A gate valve for vacuum lines needs the same connecting flange on both sides: 2,000 pieces for 1,000 valves a year.

Outside it is ISO-F 100: 165 mm diameter, eight M8 on a 145 mm circle straddling the housing's long axis, and a 102 × 4.5 mm recess for the centring ring. The clear bore is 100 mm. The connecting face lies 35 mm from the housing's middle plane.

The 304 housing wall lies between 11 and 14 mm from that plane and has a 120.2 mm opening. Inside, at 11 mm, the flange offers a flat seat. On one side a rubber bead 1.8 mm wide presses on it, on a 106 mm circle; on the other a bracing plate bears from 105 to 111.8 mm diameter. Gas at 1.6 bar loads the seat with 0.16 MPa × 8,825 mm² = 1,410 N.

Pipework pull reaches 1,200 N a bolt. Bake-out is at 200 °C.

Pipe connection and gate seat are one turned piece of 304, so no joint lies between them, and it welds to the wall.

The flange body is 21 mm thick, from the wall's outside to the connecting face. A 120 mm spigot goes 3 mm further through the wall and ends flush inside; its end is the seat. With a 0.5 mm chamfer at the bore, the flat runs from 101 to 120 mm. That takes both the rubber bead and the bracing plate, so one part serves either side. The weld round the spigot stays about 6 mm outside the bead.

The eight M8 threads are 12 mm deep and start 22.5 degrees off the long axis. Their tap drill stops at 16 mm, leaving 5 mm of metal before the wall. The pipe pull, 1,200 N a bolt, is little for M8.

The part in CadQuery (millimetres):

```python
"""Port flange. z = 0 is the connecting face; z points into the housing, whose middle plane is z = 35."""

import cadquery as cq

TAP_DRILL = {3: 2.5, 4: 3.3, 6: 5, 8: 6.8}
EDGE = 0.5
BORE, FLANGE_D, FACE_Y, RECESS_D, RECESS_DEPTH = 100, 165, 35, 102, 4.5
BOLT_CIRCLE, BOLTS, BOLT_START, BOLT_DEPTH = 145, 8, 22.5, 12
SEAT_D = 120  # spigot, whose end is the seat
SEAT_Y = 11
WALL = 3
WALL_Y = SEAT_Y + WALL


def tapped(body, d, depth):
    """Blind threads from z = 0, with the tap drill's hole half a diameter deeper."""
    for diameter, end in ((d, depth), (TAP_DRILL[d], depth + d / 2)):
        holes = (
            cq.Workplane("XY")
            .polarArray(BOLT_CIRCLE / 2, BOLT_START, 360, BOLTS)
            .circle(diameter / 2)
            .extrude(end)
        )
        body = body.cut(holes)
    return body


back, seat = FACE_Y - WALL_Y, FACE_Y - SEAT_Y
flange = cq.Workplane("XY").circle(FLANGE_D / 2).extrude(back).edges("%CIRCLE").chamfer(EDGE)
spigot = cq.Workplane("XY").circle(SEAT_D / 2).extrude(seat)
bore = cq.Workplane("XY").circle(BORE / 2).extrude(seat)
recess = cq.Workplane("XY").circle(RECESS_D / 2).extrude(RECESS_DEPTH)

body = (
    flange.union(spigot)
    .cut(bore)
    .cut(recess)
    .faces(">Z")
    .edges(cq.selectors.RadiusNthSelector(0))
    .chamfer(EDGE)
)

result = tapped(body, 8, BOLT_DEPTH)
```
